Two uprights carry a robot's display head; this is one of them. Cables to the head must run out of sight and out of reach.

Heights from the top of the steel foot plate it is welded to:
- corner pieces to the crossbar begin at 736
- a steel tie to the deck is welded to the front face from 207.5 to 227.5; the deck's top is at 229
- up to three cables of 4.5 mm, with plugs on, enter from the front below the deck, in a grommet for a 24 hole
- a blanking grommet for a 24 hole sits in the front at 261

Fore and aft there is 24.8 mm between a tank housing and the base's rear wall. In transport each upright takes 100 N fore or aft, 837 up. Mist settles on it. Quantity: 1,000 a year.

A closed tube hides the cables and is stiff for its weight. The 24.8 mm gap admits a 20 mm depth with room to lower the frame in, so I use 40 × 20 × 1.2 tube in S235 with the 40 across. It welds readily to foot, tie and corners, and is sawn to 736. Mist would rust bare S235, so the frame is painted once it is welded.

Two 24 holes are drilled in the front wall only: the cable entry at 172, which stays 23.5 below the tie, and the plugged one at 261.

The upper hole is the weak place. With 24 mm of the front wall gone, the section modulus falls from about 931 to 485 mm³. The load's lever there is 837 - 261 = 576, so the stress is 100 × 576 / 485 = 119 MPa, about half of S235's yield.

CAD program (CadQuery, mm):

```python
"""Frame leg."""

import cadquery as cq

SKIN = 1.2  # shell, frame and head sheet
CHASSIS_Z = 104
CHASSIS_T = 3
CHASSIS_TOP = CHASSIS_Z + CHASSIS_T
FRAME_TOP = 889
TUBE_W, TUBE_D, TUBE_R = 40, 20, 2
FOOT_T = 6
FRAME_Z = CHASSIS_TOP + FOOT_T
LEG_TOP = FRAME_TOP - TUBE_W
LEG_HOLE_D, LEG_PLUG_Z = 24, 374
LEG_HOLE_Z = 285


def rounded(w, h, r, length):
    return cq.Workplane("XY").rect(w, h).extrude(length).edges("|Z").fillet(r)


def tube(length):
    outer = rounded(TUBE_W, TUBE_D, TUBE_R, length)
    inner = rounded(TUBE_W - 2 * SKIN, TUBE_D - 2 * SKIN, TUBE_R - SKIN, length)
    return outer.cut(inner)


holes = (
    cq.Workplane("XZ")
    .pushPoints([
        (0, LEG_HOLE_Z - FRAME_Z),  # cable way
        (0, LEG_PLUG_Z - FRAME_Z),
    ])
    .circle(LEG_HOLE_D / 2)
    .extrude(TUBE_D)
)

result = tube(LEG_TOP - FRAME_Z).cut(holes)
```
